- Keeps the wire shelf of a hanging pot rack from sagging, and holds the shelf's long sides apart. Two are used.
- Datum: shelf centre, at the top of the long wires; x along, y across, z up.
- It lies across 15 long wires, spaced 28 mm, and reaches the frame's inner faces at y = ±218.
- Its place is between two cross wires with axes at x = 104 and x = 130. They are 2 mm thick, as are all 29 of them, and share the load.
- The frame's top edge is at z = 5.6; pots must not rock on anything higher.
- Load: 150 N spread over the whole shelf, plus a thrust of up to 41 N along each stiffener from the brackets.
- Kitchen air, steam and grease.
- Yearly need: 6,000.

Stiffness decides how much this piece carries. A 5 mm round rod is as stiff as (5/2)⁴ = 39 of the 2 mm cross wires, so if all sag alike, two rods take about 73% of the load, 55 N each. As a simple beam that gives 55 x 436 / 8 / 12.3 = 244 MPa, against 355 for bright-drawn S355. A 4 mm rod would already be near 340 before the thrust is added.

As a strut it buckles at about 330 N, eight times the thrust.

On the long wires its top comes to z = 5, so 0.6 stays below the frame's edge. Round rod needs only straightening and a square cut. The length is 435.8, which leaves 0.1 mm at each end for the weld to bridge.

The part in FreeCAD (millimetres):

```python
"""Stiffener, centred on the origin; on the shelf its axis lies at x = 124 or -124, z = 2.5."""

import FreeCAD as App
import Part
from FreeCAD import Vector

FRAME_T = 2
FRAME_W = 440
WELD_GAP = 0.1
STIFFENER_D = 5
MESH_W = FRAME_W - 2 * (FRAME_T + WELD_GAP)

result = Part.makeCylinder(STIFFENER_D / 2, MESH_W, Vector(0, -MESH_W / 2, 0), Vector(0, 1, 0))
Part.show(result)
```
